- Clamps a padded hip belt to one wing of an exoskeleton's waist frame, on the wearer's side.
- Fixings: two M4 screws, 20 apart one above the other, midway up the wing.
- Sleeves: each screw runs in a spacer, 8 outside and 4.5 long, which the plate must meet.
- Under the plate: belt cloth 5 thick and 100 wide, squeezed to 3.5, on a 1 mm plastic stiffener 80 wide.
- Over the plate: a soft cushion 8 thick, then the wearer's hip. Nothing hard may stand up.
- Load: about 93 N, a third of the 280 N that arms' load and unit weight put on the belt.
- Sweat and dust.
- Quantity: 600 a year.

The hip lies right over this plate, so the screw heads must vanish in it. An M4 countersunk head is 9 mm across and needs 2.2 mm of depth; 3 mm sheet takes it with metal to spare.

The plate is 60 × 20. Its length reaches 20 mm past each screw and spreads the clamping over the belt. It still ends inside the 80 mm stiffener, so the cloth always has something firm behind it. The 20 mm width leaves 5.5 beside each head.

Corner radii of 8 keep the corners from digging into the cloth. Square edges would still chafe it: the lower one presses 1.5 into the cloth, and the upper one stands 1.5 above it under the cushion. So both are rounded by 0.5 all the way round. The plate bottoms on the sleeves, so the squeeze is the same whoever tightens the screws.

5052 sheet resists sweat well. It is cut by laser, then drilled and countersunk, and its edges are rounded last.

CAD program (CadQuery, mm):

```python
"""Hip plate."""

import cadquery as cq

WING_H = 111
HIP_SCREWS = [(162, WING_H / 2 + z) for z in (-10, 10)]  # y, z
HARNESS_PLATE = (64, 46, 3)
HIP_PLATE = (20, 60)
EDGE_R = 0.5  # both faces' edges, which lie against cloth and cushion
CLEARANCE = {2: 2.2, 2.5: 2.7, 3: 3.4, 4: 4.5, 5: 5.5}


def countersunk(d):
    """For ISO 10642 heads, which are 2.24 d across."""
    return CLEARANCE[d], 2.24 * d, 90


HIP_HOLES = [(0, z - WING_H / 2) for y, z in HIP_SCREWS]


def make_hip_plate():
    """Clamps the belt to a wing of the frame."""
    return (
        cq.Workplane("XY")
        .box(*HIP_PLATE, HARNESS_PLATE[2], centered=(True, True, False))
        .edges("|Z")
        .fillet(8)
        .faces("|Z")
        .edges()
        .fillet(EDGE_R)
        .faces(">Z")
        .workplane(origin=(0, 0, HARNESS_PLATE[2]))
        .pushPoints(HIP_HOLES)
        .cskHole(*countersunk(4))
    )


result = make_hip_plate()
```
